Two of these fix a vacuum actuator's body to its mounting, which makes 400,000 a year. Each goes in from inside the body through 6.3 mm holes in a 1.5 mm plate and a 1 mm floor, then through 0.8 mm and 3 mm sheets with 6.6 mm holes to a class 8 M6 flange nut 6 mm high, and it must neither turn nor fall back while that nut is run on from outside, where nobody can reach its inner end. Moving parts pass 7.4 mm behind the plate, the plate is flat for 6 mm round the hole's centre, and in service about 150 N from a hand on the body adds to the nut's clamping force, in vibration and salt spray.

The inner end cannot be held, so the stud must hold itself. A neck 2.5 mm long, as thick as plate and floor together, carries a straight knurl. It is pressed into the 6.3 mm holes, where its teeth cut into both sheets. The knurl only stops turning and falling back; a 10 mm head, 2 mm high, takes the pull.

The stud is cold headed from 23MnB4, with knurl and thread rolled, then hardened to class 8.8 to suit the class 8 nut, and plated with black-passivated zinc.

It is 16 mm long under the head. Sheets and nut use 9.8 mm in front of the floor, so 3.7 mm shows beyond the nut. The thread starts 1 mm in front of the neck, inside the clamped sheets, so the nut always runs on full thread. A 0.5 mm chamfer leads it on.

The part in CadQuery (millimetres):

```python
"""Stud."""

import cadquery as cq

THREAD = 6
PITCH = 1
ROLL_D, TIP_CHAMFER = 5.25, 0.5  # blank for a rolled M6 thread, which stays within 6g when plated
CAN_T = 1
PLATE_T = 1.5
STUD_HEAD_D = 10
STUD_HEAD_H = 2
STUD_NECK_D = 6.4
STUD_L = 16
STUD_NECK_L = CAN_T + PLATE_T

result = (
    cq.Workplane("XY")
    .circle(STUD_HEAD_D / 2)
    .extrude(STUD_HEAD_H)
    .faces(">Z")
    .edges()
    .chamfer(0.3)
    .faces("<Z")
    .workplane()
    .circle(STUD_NECK_D / 2)  # a straight knurl, whose teeth rise to 6.7
    .extrude(STUD_NECK_L)
    .faces("<Z")
    .workplane()
    .circle(ROLL_D / 2)
    .extrude(PITCH)
    .faces("<Z")
    .workplane()
    .circle(THREAD / 2)
    .extrude(STUD_L - STUD_NECK_L - PITCH)
    .faces("<Z")
    .edges()
    .chamfer(TIP_CHAMFER)
)
```
